This flat rod lifts a toy robot's right arm from a cam. From the crank's axis, the acetal cam has a 4.6 mm base radius and a 5.5 mm nose radius set 2.55 mm off centre. A fixed 2.5 mm pin stands 26.5 mm above, and guide ribs 10.7 mm apart lie from 10 to 16.5 mm up. The arm's lever ends in a 5 mm round knob, from 3.55 to 6.75 mm outboard, whose underside is 30.35 mm up when the nose points sideways; the lever itself starts at 6.75 mm. Front to back there is 3.5 mm between a flange behind and a plate ahead. The arm follows by its weight and may be lifted off by hand; 10 N pressed on the hand puts 55 N on the rod. It makes 100 strokes a minute, and 200,000 are needed a year.

The cam reaches 4.6 mm at its lowest and 8.05 mm at its highest, a stroke of 3.45 mm. A flat foot, 10.4 mm wide, rides on it and starts 5.5 mm above the axis when the nose lies sideways.

The rod is nylon, because cam and knob are acetal. It is 3 mm thick, which leaves 0.5 mm in the gap.

The foot's width runs on up through the ribs with 0.15 mm on each side. Higher up, a slot 2.7 mm wide takes the fixed pin and keeps the rod upright. The slot leaves the pin the stroke plus 0.4 mm at each end, so the cam sets the travel and not the pin.

The knob lies outboard of the cam's centre, so the rod steps out to a shoulder that ends 0.4 mm short of the lever. The knob only rests there, and a lifted arm simply leaves it. The weakest section is the strip beside the slot, about 4.6 by 3 mm. If it takes the whole 55 N, 1.3 mm off its middle, it sees about 11 MPa.

CAD program (CadQuery, mm):

```python
"""Right push rod."""

import math
import cadquery as cq

SHOULDER_H = 102.5
ARM_PITCH = 2
HIP_X = 17.05
HIP_H = 96.5
CRANK_H = 70
RUNNING = 0.2
SHAFT_D = 2.5
OVERRUN = 0.4
CAM_BASE_R, CAM_NOSE_R, CAM_OFFSET = 4.6, 5.5, 2.55
CAM_Z = 7.7
ROD_Z = CAM_Z + 0.2
ROD_T = 3
ROD_W = 10.4
LEVER_L = 10
LEVER_X = 23.8
KNOB_D = 5
KNOB_L = 3.2
KNOB_H = SHOULDER_H + LEVER_L * math.sin(math.radians(ARM_PITCH))

ROD_DROP, ROD_RISE = CAM_NOSE_R - CAM_BASE_R, CAM_OFFSET


def make_left_push_rod():
    """About the crank's axis: x outboard, y up, z forward, with the flange's face at CAM_Z. Its foot rides on the cam, its slot on the fixed pin, and the lever's knob lies on its shoulder."""
    foot, hip, shelf, w = CAM_NOSE_R, HIP_H - CRANK_H, KNOB_H - CRANK_H - KNOB_D / 2, ROD_W / 2
    x0, x1 = LEVER_X - KNOB_L - HIP_X - 0.5, LEVER_X - HIP_X - 0.4
    # x, y, corner radius
    corners = [
        (-w, foot, 0.5),
        (w, foot, 0.5),
        (w, shelf - 11, 3),
        (x1, shelf - 5, 3),
        (x1, shelf, 0),
        (x0, shelf, 0),
        (x0, hip + 5.5, 1),
        (-w, hip + 5.5, 3),
    ]
    rod = (
        cq.Workplane("XY", origin=(0, 0, ROD_Z))
        .polyline([(x, y) for x, y, _ in corners])
        .close()
        .extrude(ROD_T)
    )
    for x, y, radius in corners:
        if radius:
            corner = cq.selectors.NearestToPointSelector((x, y, ROD_Z + ROD_T / 2))
            rod = rod.edges(corner).fillet(radius)

    low, high = hip - ROD_RISE - OVERRUN, hip + ROD_DROP + OVERRUN
    width = SHAFT_D + RUNNING
    slot = (
        cq.Workplane("XY", origin=(0, (low + high) / 2, ROD_Z))
        .slot2D(high - low + width, width, 90)
        .extrude(ROD_T)
    )
    return rod.cut(slot).faces("<Z").edges().chamfer(0.3)


result = make_left_push_rod().mirror("YZ")
```
